Design the former that carries the coil of a small potted electromagnet: 882 turns of wire 0.138 mm thick, machine wound in an even number of layers. It drops into a steel groove 12 mm deep, between a 9.6 mm pole and an 18.2 mm bore, with 0.3 mm corners at the floor. From the floor and the axis, a hole 2 mm across and 1 mm deep lies at 7 mm radius, and opposite it the two leads go out through a 3.2 mm wall hole centred 1.9 mm up. The former must also house both 1.3 mm leads and their soldered splices, 1 mm thick and 3.6 mm long, keep the splices apart, and hold each lead against a 10 N tug. Epoxy has to reach every cavity, and the coil may get to 110 °C. Yearly need: 100,000.

Two jobs, winding and lead anchoring, call for two rooms, so there are three flanges on one barrel. Glass-filled nylon, injection moulded, stands the heat and the winding tension. Walls are about 0.8 mm, to leave the groove to copper.

The upper room is 7.1 mm long and takes 18 layers of 49 turns, 2.48 mm deep on the 11.5 mm barrel. The lower room is 1.5 mm high. Pads in it narrow to 1.1 mm and squeeze each lead, and a 1 mm wall parts the splices. Two slots in the middle flange bring the wire ends down beside that wall; one reaches the barrel, so no later layer crosses the starting end.

The rear flange is cut away towards the wall hole, so the leads can bend freely during insertion. A 1.7 mm peg sets the angle. Flanges of 17.4 mm leave epoxy a 0.4 mm gap all round, and two notches in the front one admit the needle. The bore narrows to 9.9 mm at mid-length, where the two core pins meet.

The model, in FreeCAD:

```python
"""Bobbin."""

import math
import FreeCAD as App
import Part
from FreeCAD import Vector

KEY_X = -7  # opposite the lead hole
BOBBIN_H = 11
BOBBIN_BORE_D = 9.9  # at the waist, where the core pins meet; 0.14 of play is left on the largest plated pole
BARREL_D = 11.5
FLANGE_D = 17.4  # stands past the taped winding, and leaves the resin a way of 0.4 all round
FLANGE_T = 0.8
LEAD_IN = 0.3  # finds pole, rim and key hole, and clears the corners of the floor
DRAFT = 0.5  # of the core pins
ROOT_R = 0.2  # where the flanges meet the barrel
LEAD_ROOM = 1.5  # between the rear and middle flanges
MIDDLE_Z = FLANGE_T + LEAD_ROOM
REAR_FLANGE_TO = 3  # cut away beyond this x: the leads hang freely under the coil, in bends of R4, while it is lowered
GRIP_GAP, GRIP_L = 1.1, 3  # two pairs of pads grip the leads' insulation
GRIP_RAMP = 1  # their lead-in
DIVIDER_T = 1  # the wall between the two splices' pockets
WIRE_SLOT_W = 1  # in the middle flange, one on each side of that wall, for the ends of the wire
WIRE_SLOT_Y = (DIVIDER_T + WIRE_SLOT_W) / 2
KEY_D, KEY_H = 1.7, 0.8  # turns the leads to their hole, within 2 degrees
VENT_D = 2  # two notches in the front flange, for the gripper and the resin's needle
VENT_ANGLE = 90
EJECTOR_D = 2.2  # four marks on the front flange, under the resin
EJECTOR_PCD = 13.6
EJECTOR_DEPTH = 0.05
WIRE_END_X = -8.2

waist, barrel, flange = BOBBIN_BORE_D / 2, BARREL_D / 2, FLANGE_D / 2
draft = math.radians(DRAFT)
mouth = waist + BOBBIN_H / 2 * math.tan(draft)
middle, front = MIDDLE_Z + FLANGE_T, BOBBIN_H - FLANGE_T
pad, pad_to = (LEAD_ROOM - GRIP_GAP) / 2, barrel + LEAD_ROOM

section = [(mouth + LEAD_IN, 0), (flange - LEAD_IN, 0), (flange, LEAD_IN), (flange, FLANGE_T), (barrel, FLANGE_T),
           (barrel, MIDDLE_Z), (flange, MIDDLE_Z), (flange, middle), (barrel, middle), (barrel, front), (flange, front),
           (flange, BOBBIN_H), (mouth, BOBBIN_H), (waist, BOBBIN_H / 2),
           (mouth - LEAD_IN * math.sin(draft), LEAD_IN * math.cos(draft))]
section = [Vector(x, 0, z) for x, z in section]
bobbin = Part.Face(Part.makePolygon(section + section[:1])).revolve(Vector(0, 0, 0), Vector(0, 0, 1), 360)
roots = [e for e in bobbin.Edges if isinstance(e.Curve, Part.Circle) and abs(e.Curve.Radius - barrel) < 1e-6]
bobbin = bobbin.makeFillet(ROOT_R, roots)

# Way for the leads
way_h = FLANGE_T + ROOT_R
way = Part.makeBox(flange, FLANGE_D, way_h, Vector(REAR_FLANGE_TO, -flange, 0))
bobbin = bobbin.cut(way.cut(Part.makeCylinder(barrel, way_h)))

# Grips
grips = []
for z, h in ((FLANGE_T, pad), (MIDDLE_Z, -pad)):
    for side in (1, -1):
        points = [(mouth + pad, z), (pad_to + GRIP_RAMP, z), (pad_to, z + h), (mouth + pad, z + h)]
        points = [Vector(-GRIP_L / 2, side * y, pz) for y, pz in points]
        grips.append(Part.Face(Part.makePolygon(points + points[:1])).extrude(Vector(GRIP_L, 0, 0)))

# Wall between the pockets
wall = Part.makeBox(FLANGE_D, DIVIDER_T, LEAD_ROOM, Vector(-FLANGE_D, -DIVIDER_T / 2, FLANGE_T))
wall = wall.common(Part.makeCylinder(flange, LEAD_ROOM, Vector(0, 0, FLANGE_T)))
wall = wall.cut(Part.makeCylinder(mouth, LEAD_ROOM, Vector(0, 0, FLANGE_T)))
bobbin = bobbin.fuse(grips + [wall]).removeSplitter()

# Slots for the wire: the start's reaches the barrel, so that no later layer crosses it
for x, y in ((-barrel, WIRE_SLOT_Y), (WIRE_END_X + WIRE_SLOT_W / 2, -WIRE_SLOT_Y)):
    corner = Vector(x - flange, y - WIRE_SLOT_W / 2, MIDDLE_Z - ROOT_R)
    bobbin = bobbin.cut(Part.makeBox(flange, WIRE_SLOT_W, FLANGE_T + 2 * ROOT_R, corner))

# Key
key = Part.makeCylinder(KEY_D / 2, KEY_H, Vector(KEY_X, 0, -KEY_H))
key = key.makeChamfer(LEAD_IN, [e for e in key.Edges if abs(e.CenterOfMass.z + KEY_H) < 1e-6])
bobbin = bobbin.fuse(key)

# Notches and ejector marks
cuts = []
for i in range(2):
    a = math.radians(VENT_ANGLE + i * 180)
    cuts.append(Part.makeCylinder(VENT_D / 2, FLANGE_T, Vector(flange * math.cos(a), flange * math.sin(a), front)))
for i in range(4):
    a = math.radians(VENT_ANGLE / 2 + i * 90)
    base = Vector(EJECTOR_PCD / 2 * math.cos(a), EJECTOR_PCD / 2 * math.sin(a), BOBBIN_H - EJECTOR_DEPTH)
    cuts.append(Part.makeCylinder(EJECTOR_D / 2, EJECTOR_DEPTH, base))
bobbin = bobbin.cut(cuts).removeSplitter()

result = bobbin
Part.show(result)
```
